- Bulkhead in a robot's forearm. It carries the stepper motor of a screw drive and the rear ends of three guide rods.
- Datum: the screw's axis; y across, z up.
- It stands in a box with inner faces at y ±36 and z ±24. One 2 mm tapping screw enters from above and one from below, at y 0, each 10 mm deep.
- Motor on the rear face: 42.3 mm square, 22 mm pilot, M3 on a 31 mm square.
- Rods on the front face at (y, z) = (-28, -15), (-28, 15) and (28, 0), 6.35 mm in diameter, with M4 threads in their ends. They guide a carriage, so their places must be true.
- A limit switch, 6.4 mm thick and 20 mm high, lies on the wall at y -36, centred on z 0, and reaches through the bulkhead.
- Thrust along the screw: up to 120 N.
- 40 a year.

Thrust goes from the motor's screws to the rods over only 12 to 20 mm of plate, so a flat bulkhead will do. It is 6 mm plywood, laser cut to 72 x 48 mm to fill the box.

The cut holes set the guide's accuracy. The rods' screws pass holes of 4.1 mm, only 0.1 mm over the thread, so the rods cannot wander. The motor centres less tightly, in a 22.6 mm hole with 3.4 mm screw holes, and can settle to the carriage.

A notch of 7.4 x 21 mm lets the switch through with 0.5 mm above and below and 1 mm beside it. It still leaves about 2.5 mm of wood to the two nearest rod holes.

The screws from above and below enter 1.4 mm pilots. These are 11 mm deep and stop 1.7 mm short of the motor's hole, so they must not be drilled deeper.

CAD program (CadQuery, mm):

```python
"""Stepper plate. Holds the stepper and the fixed rods; the home switch stands in its notch.
Drawn flat about the screw's axis: x is the brief's y, y is its z, and the motor's face lies at z = 0"""

import cadquery as cq

T = 6  # set to the measured thickness of each batch
EDGE_PILOT = 1.4
EDGE_DEPTH = 11
M3_HOLE = 3.4
FORE_Y = 36
FORE_Z = 24
STEPPER_HOLES = 31
STEPPER_PILOT = 22
FIXED_RODS, ROD_HOLE = [(-28, -15), (-28, 15), (28, 0)], 4.1  # close holes locate the guide
SWITCH_NOTCH = 21
SWITCH_T = 6.4

plate = (
    cq.Workplane("XY")
    .box(2 * FORE_Y, 2 * FORE_Z, T, centered=(True, True, False))
    .faces(">Z")
    .workplane(origin=(0, 0, 0))
    .hole(STEPPER_PILOT + 0.6)
    .rarray(STEPPER_HOLES, STEPPER_HOLES, 2, 2)
    .hole(M3_HOLE)
    .pushPoints(FIXED_RODS)
    .hole(ROD_HOLE)
    .moveTo(-FORE_Y, 0)
    .rect(2 * (SWITCH_T + 1), SWITCH_NOTCH)
    .cutThruAll()
)

# Pilot holes for the seam's screws, drilled into the long edges
pilot = cq.Workplane("XZ", origin=(0, FORE_Z, T / 2)).circle(EDGE_PILOT / 2).extrude(EDGE_DEPTH)
plate = plate.cut(pilot).cut(pilot.mirror("XZ"))

result = plate
```
